A worm in a tilt drive must run without end float, though the housings round it vary. Your part guides the worm's foot, supports its lower thrust bearing and takes up that float.

Measure from the housing's top face, downward. The housing is bored 23 mm to a depth of 6, then threaded M20 x 1 to 13.5. From below, only an 18 mm hole gives access, until the motor covers it. The thrust bearing, 12 x 21 x 5 mm, has its lower face level with the housing's top face, give or take the adjustment. The worm's hardened, ground foot is 11.96 mm across and reaches down past the sleeve. From 7 mm down it is slotted for the motor's cross pin, which is 12 mm long, sits 10 mm down and turns with the worm.

The worm turns at 18 rpm with 660 N of thrust and about 230 N sideways on its foot. It is greased once. After adjustment the sleeve never moves again. We build 5,000 a year.

A threaded sleeve turns variation into one adjustment: a full turn moves it 1 mm, so a twentieth of a turn sets 0.05 mm. It also serves as a plain bearing, so it is phosphor bronze against the hardened foot, turned from hollow bar. Thread and bore are cut in one chucking and run true to each other.

It goes in from above. The M20 x 1 thread is 5 mm long. Above it a 22.96 mm guide centres the sleeve in the 23 mm bore, because a thread alone would let it tilt. The flat top is the thrust bearing's seat.

The sleeve is 12 mm long. Only the upper half of its bore is 12 mm; below, it opens to 13, to clear the ends of the motor's pin. The pressure there is 230/(12 × 6) = 3.2 MPa, low for bronze at 18 rpm.

A 3 x 1.5 mm slot across the foot takes a forked blade, which comes through the access hole and straddles the worm's foot. Locking compound then holds the setting.

The model, in build123d:

```python
"""Worm sleeve. The worm's lower plain bearing and the seat of its thrust bearing. Before the motor goes on, it is screwed up from below until the worm has no end float.
z = 0 is the sleeve's foot, nominally 12 mm below the housing's top face, and z points up."""

from build123d import *

EDGE = 0.3
WORM_HOUSING_BORE = 23
WORM_SLEEVE_THREAD, WORM_SLEEVE_L, WORM_SLEEVE_THREAD_L, WORM_SLEEVE_RELIEF, WORM_SLEEVE_SLOT = 20, 12, 5, (18.4, 2), (3, 1.5)
LOWER_THRUST = (12, 21, 5)
UP = (Align.CENTER, Align.CENTER, Align.MIN)


def outline(points, radius=0):
    with BuildSketch() as plan:
        area = sum(a[0] * b[1] - a[1] * b[0] for a, b in zip(points, [*points[1:], points[0]]))
        Polygon(*(points if area > 0 else points[::-1]), align=None)
        if radius:
            fillet(plan.vertices(), radius)
    return plan.sketch


def turned(profile):
    """A profile of (radius, z) revolved about z."""
    with BuildPart() as body:
        with BuildSketch(Plane.XZ):
            add(outline(profile))
        revolve(axis=Axis.Z)
    return body.part


def worm_sleeve_profiles():
    """Outside and inside, from the foot up."""
    thread, relief, guide, bore = WORM_SLEEVE_THREAD / 2, WORM_SLEEVE_RELIEF[0] / 2, WORM_HOUSING_BORE / 2 - 0.02, LOWER_THRUST[0] / 2
    neck, step, top = WORM_SLEEVE_THREAD_L + WORM_SLEEVE_RELIEF[1], WORM_SLEEVE_L / 2, WORM_SLEEVE_L
    return ([(thread - 0.7, 0), (thread, 0.7), (thread, WORM_SLEEVE_THREAD_L), (relief, WORM_SLEEVE_THREAD_L), (relief, neck), (guide - EDGE, neck), (guide, neck + EDGE), (guide, top)],
            [(bore + 0.5, 0), (bore + 0.5, step - 0.5), (bore, step), (bore, top)])


outside, inside = worm_sleeve_profiles()
with BuildPart() as sleeve:
    add(turned(outside + inside[::-1]))
    Box(WORM_HOUSING_BORE, *WORM_SLEEVE_SLOT, align=UP, mode=Mode.SUBTRACT)

result = sleeve.part
```
